Three depth cameras look out through openings in a floor scrubber's moulded console, and each needs a cover that holds the camera and shuts the opening; that makes 900 a year. From the window's centre, the console has an opening 127 × 32 mm and two M4 threads 150 mm apart. The camera body is 84 × 24 mm with round ends. Its front steps in to a nose of 79.6 × 19.6 mm that stands 2 mm proud. A strap behind the camera pulls it forward with two M3 screws 116 mm apart. A 1.5 mm seal lies behind the cover, between it and both console and camera. Expect splashes, wiping with cleaner and knocks from trolleys.

The job is to bridge an opening much larger than the camera, and to give the camera a flat seat. Sheet does both: 2 mm aluminium 5052, laser-cut, tumbled to take off the sharp edges, and powder coated.

At 174 × 46 mm the plate overlaps the opening by 7 mm above and below and by more at the ends, which leaves a land for the seal. The corners have a 9 mm radius.

The window is 80 × 20 mm with round ends. The nose fits it, while 2 mm of the camera's shoulder stays behind the plate all round and presses on the seal. With 1.5 mm of seal and 2 mm of plate in front of the shoulder, the 2 mm nose ends 1.5 mm below the surface, out of the way of a scrape.

Holes of 4.5 mm take the M4 screws and 3.4 mm the M3.

The model, in FreeCAD:

```python
"""Camera plate."""

import FreeCAD as App
import Part
from FreeCAD import Vector

CLEAR = {3: 3.4, 4: 4.5, 5: 5.5, 6: 6.6, 8: 9}


def grid(place, dx, dy):
    """Places in a rectangle about a place; a pitch of 0 gives a pair."""
    return [place + Vector(x, y, 0) for x in sorted({-dx / 2, dx / 2}) for y in sorted({-dy / 2, dy / 2})]


def holes(places, diameter, depth):
    """Holes down from the places."""
    return [Part.makeCylinder(diameter / 2, depth, p - Vector(0, 0, depth)) for p in places]


def oval(length, width, z0, z1):
    """A bar with round ends."""
    r = width / 2
    x = length / 2 - r
    a, b = Vector(-x, -r, z0), Vector(x, -r, z0)
    c, d = Vector(x, r, z0), Vector(-x, r, z0)
    wire = Part.Wire([
        Part.LineSegment(a, b).toShape(),
        Part.Arc(b, Vector(x + r, 0, z0), c).toShape(),
        Part.LineSegment(c, d).toShape(),
        Part.Arc(d, Vector(-x - r, 0, z0), a).toShape(),
    ])
    return Part.Face(wire).extrude(Vector(0, 0, z1 - z0))


CAMERA_SIZE = (84, 24, 20)
WINDOW_LINE = (-87, -23, 87, 23, 9)  # x0, y0, x1, y1, corner radius
STRAP_SCREWS = grid(Vector(0, 0, 2), 116, 0)  # they draw a strap against the back of each camera

x0, y0, x1, y1, radius = WINDOW_LINE
piece = Part.makeBox(x1 - x0, y1 - y0, 2, Vector(x0, y0, 0))
piece = piece.makeFillet(radius, [e for e in piece.Edges if e.BoundBox.ZLength > 1])
piece = piece.cut(oval(CAMERA_SIZE[0] - 4, CAMERA_SIZE[1] - 4, 0, 2))
for hole in holes(grid(Vector(0, 0, 2), 150, 0), CLEAR[4], 2) + holes(STRAP_SCREWS, CLEAR[3], 2):
    piece = piece.cut(hole)

result = piece
Part.show(result)
```
